On a picking robot, a tie rod that keeps the platform level needs a fixed pivot standing out from the front of the drive box. From the box's front face, which offers a through M8 thread in 20 mm of aluminium, the middle of the rod's ball joint lies 31 mm out; the ball is 9 mm wide with a 6 mm bore, its flat faces are 9 mm across, and a 1.6 mm washer and an M6 dome nut with 7.2 mm of depth hold it from the front. The rod pulls and pushes square to the post with up to 415 N, several times a second, in a dry hall. We need 200 a year.

The post is a short cantilever, thinnest where the ball sits. On a 5.98 mm pin, 415 N at 4.5 mm from the shoulder gives 89 MPa in bending. That reverses with every pick, so I take tempered 420 bar with 600 MPa at yield, turned in one piece with its stud.

The shoulder stands 26.5 mm out, which puts the ball's middle at 31. It is 10 mm across, just wider than the ball's flat. Behind it the post grows to 14 mm, where the stress at the foot is only 43 MPa.

A 20 mm base spreads the tilting moment on the aluminium: 415 N × 31 mm is 12.9 N m. At 1.3 kN of clamping the base would tip over its rim, 10 mm from the middle. To keep the whole ring seated, 20 mm outside and 8 mm inside, takes 12.9 N m / 2.9 mm, or 4.4 kN. I have the post tightened to 15 N m, which gives about 8 kN. The M8 stud is 16 mm long, relieved at the shoulder so that the base seats fully.

The pin stays plain under the ball. Its last 8 mm carry M6, short enough for the dome nut to draw tight over the washer. Two flats, 12 mm across, take a spanner.

The model, in OpenSCAD:

```openscad
// Anchor post.

$fn = 96;

ARM_Y = -31;                  // middle of the tie rod's ball; the box's front face is 0, and outward is negative
SIDES = [-1, 1];              // left, right
BALL_PLAY = 0.02;

POST_BASE_D = 20;
POST_BASE_T = 3;
POST_D = 14;
POST_FLATS = 12;
POST_FLATS_Z = [6, 18];
POST_TIP_D = 10;
POST_STUD = 16;
POST_THREAD = 8;

SMALL_END_D = 6;
SMALL_END_WIDTH = 9;
STUD_D = 8;
STUD_PITCH = 1.25;

POST_SHOULDER = -ARM_Y - SMALL_END_WIDTH / 2;
POST_PIN_R = (SMALL_END_D - BALL_PLAY) / 2;
POST_END = POST_SHOULDER + SMALL_END_WIDTH + POST_THREAD;
POST_SKIN = [
    [POST_BASE_D / 2, 0],
    [POST_BASE_D / 2, POST_BASE_T],
    [POST_D / 2, POST_BASE_T],
    [POST_D / 2, POST_SHOULDER - 5],
    [POST_TIP_D / 2, POST_SHOULDER - 2],
    [POST_TIP_D / 2, POST_SHOULDER],
    [POST_PIN_R, POST_SHOULDER],
    [POST_PIN_R, POST_END - 0.75],
    [POST_PIN_R - 0.75, POST_END]
];

// A stud below z = 0, from its tip on the axis up to its thread relief at the shoulder.
function stud_outline(d, pitch, length) =
    let (root = d / 2 - 0.75 * pitch, relief = 2 * pitch)
    [
        [0, -length],
        [root, -length],
        [d / 2, -length + d / 2 - root],
        [d / 2, -relief],
        [root, -relief],
        [root, 0]
    ];

module post() {
    difference() {
        rotate_extrude()
            polygon(concat(stud_outline(STUD_D, STUD_PITCH, POST_STUD), POST_SKIN, [[0, POST_END]]));

        for (s = SIDES)
            translate([s * (POST_FLATS + POST_D) / 2 - POST_D / 2, -POST_D / 2, POST_FLATS_Z[0]])
                cube([POST_D, POST_D, POST_FLATS_Z[1] - POST_FLATS_Z[0]]);
    }
}

post();
```
